In a car's ignition lock this part carries the turning plug and is fixed in the housing's barrel. Measured from the barrel's front rim, the barrel is 21.5 mm in bore, narrows by 1° a side and is 20 mm deep, with a slot on one side 7.8 mm wide and 13.9 mm out from the axis; a 4 mm cross pin passes 13 mm behind the rim, 9.4 mm off the axis on the other side. The plug is 12.8 mm across, with a 21.2 mm flange from 6.6 to 8.5 mm in front of the rim and a circlip 19.8 mm behind it; seven wafers 5.4 mm wide, the first 1.2 mm behind the rim at 2.1 mm pitch, rise 1.3 mm, alternately to opposite sides, square to the slot's direction, a 5 mm ball moves outward on the slot's side 3 mm in front of the rim, and it shifts a 4.2 mm square slider centred 9.6 mm out. A trim cap of 26.2 mm inside diameter is rolled over the front, and 50,000 are needed yearly.

Nearly everything here runs along one axis, so the sleeve is die cast in ZnAl4Cu1 with the die opening that way. Slides form the pin's cross groove and the undercut behind the head, over which the trim cap is rolled.

The plug's bore must be straight, so it is cast undersize and reamed to 13 mm. The 5.2 mm ball hole is drilled.

A rib 7.4 mm wide fits the barrel's slot and stops the sleeve turning. It also gives room for the slider's 4.4 mm square passage, which would not fit in the round wall.

Two grooves, 6.2 mm wide, take the wafers on opposite sides. They are open at the rear for the core but shut at the front, 0.3 mm ahead of the first wafer, so locked wafers also keep the plug from being pulled out.

The 4.2 mm cross groove holds the sleeve endways on its pin. At the front, a 21.6 mm recess takes the plug's flange.

The part in CadQuery (millimetres):

```python
"""Sleeve, as it sits in the barrel: y runs rearward along the axis, the barrel's front rim is at y = -33 and its slot is toward -x."""

from math import radians, tan
import cadquery as cq

DRAFT, FINE_DRAFT = 1, 0.5
PLAY, FIT = 0.2, 0.15  # across a small running fit, and on each side between two castings
FACE_Y = -42
BARREL_Y = -33
CAP_D = 27
CAP_T = 0.4
CAP_LIP = 0.4
PLUG_BORE = 13
PLUG_R = 6.4
FLANGE_R = 10.6
FLANGE_Y = -39.6
SLEEVE_R = 10.6
SLEEVE_RIM = -34.2
SLEEVE_END = -13.3
SLEEVE_RIB_X = -13.4
SLEEVE_RIB_W = 7.4
PIN_X = 9.4
PIN_Y = -20
PIN_D = 4
WAFER_T = 1
WAFER_PITCH = 2.1
WAFER_THROW = 1.3
GROOVE_W = 6.2
WAFER_YS = [-31.8 + WAFER_PITCH * k for k in range(7)]
GROOVE_END = WAFER_YS[0] - WAFER_T / 2 - 2 * FIT
SENSING_BALL, BALL_Y = 5, -36
SLIDER_X = -9.6
SLIDER_W = 4.2
PASSAGE_Y = -38.2
TAN = tan(radians(DRAFT))


def across(y):
    """A workplane square to the sleeve's axis; its x is the part's z and its y is the part's x."""
    return cq.Workplane(cq.Plane(origin=(0, y, 0), xDir=(0, 0, 1), normal=(0, 1, 0)))


def passage(y, x, width, height):
    """A sharp-cornered rectangular core from y to the sleeve's end, widening with the fine draft."""
    depth = SLEEVE_END - y
    growth = 2 * depth * tan(radians(FINE_DRAFT))
    return (
        across(y)
        .center(0, x)
        .rect(width, height)
        .workplane(offset=depth)
        .rect(width + growth, height + growth)
        .loft(ruled=True)
    )


machined = True

front, head = FACE_Y + CAP_T, CAP_D / 2 - CAP_T
sleeve = (
    cq.Workplane("ZY")
    .polyline([
        (FLANGE_R + PLAY, front), (head - 0.9, front), (head - 0.06, front + 0.8), (head, SLEEVE_RIM),
        (head - 1.2 * CAP_LIP, BARREL_Y), (SLEEVE_R, BARREL_Y),
        (SLEEVE_R - (SLEEVE_END - BARREL_Y) * TAN, SLEEVE_END), (0, SLEEVE_END),
        (0, FLANGE_Y + PLAY), (FLANGE_R + PLAY, FLANGE_Y + PLAY),
    ])
    .close()
    .revolve(360, (0, 0, 0), (0, 1, 0))
)

rib = (
    across(BARREL_Y)
    .center(0, (SLEEVE_RIB_X - 7) / 2)
    .placeSketch(cq.Sketch().rect(SLEEVE_RIB_W, -7 - SLEEVE_RIB_X).vertices().fillet(0.8))
    .extrude(SLEEVE_END - BARREL_Y, taper=DRAFT)
)
sleeve = sleeve.union(rib)

bore_d, bore_draft = (PLUG_BORE, 0) if machined else (PLUG_BORE - 1, FINE_DRAFT)
sleeve = sleeve.cut(across(FLANGE_Y).circle(bore_d / 2).extrude(27, taper=-bore_draft))

# the wafer grooves are shut at the front, so locked wafers hold the plug in
sleeve = sleeve.cut(passage(GROOVE_END, 0, 2 * (PLUG_R + WAFER_THROW), GROOVE_W))

# cross groove for the retaining pin
pin_groove = (
    cq.Workplane("XY")
    .center(SLEEVE_R + 1, PIN_Y)
    .slot2D(2 * (SLEEVE_R + 1 - PIN_X) + PIN_D + PLAY, PIN_D + PLAY)
    .extrude(SLEEVE_R, both=True)
)
sleeve = sleeve.cut(pin_groove)

# the slider's passage
sleeve = sleeve.cut(passage(PASSAGE_Y, SLIDER_X, SLIDER_W + PLAY, SLIDER_W + PLAY))

if machined:
    ball_hole = cq.Workplane("YZ", origin=(-4, BALL_Y, 0)).circle((SENSING_BALL + PLAY) / 2).extrude(-10)
    sleeve = sleeve.cut(ball_hole)

result = sleeve
```
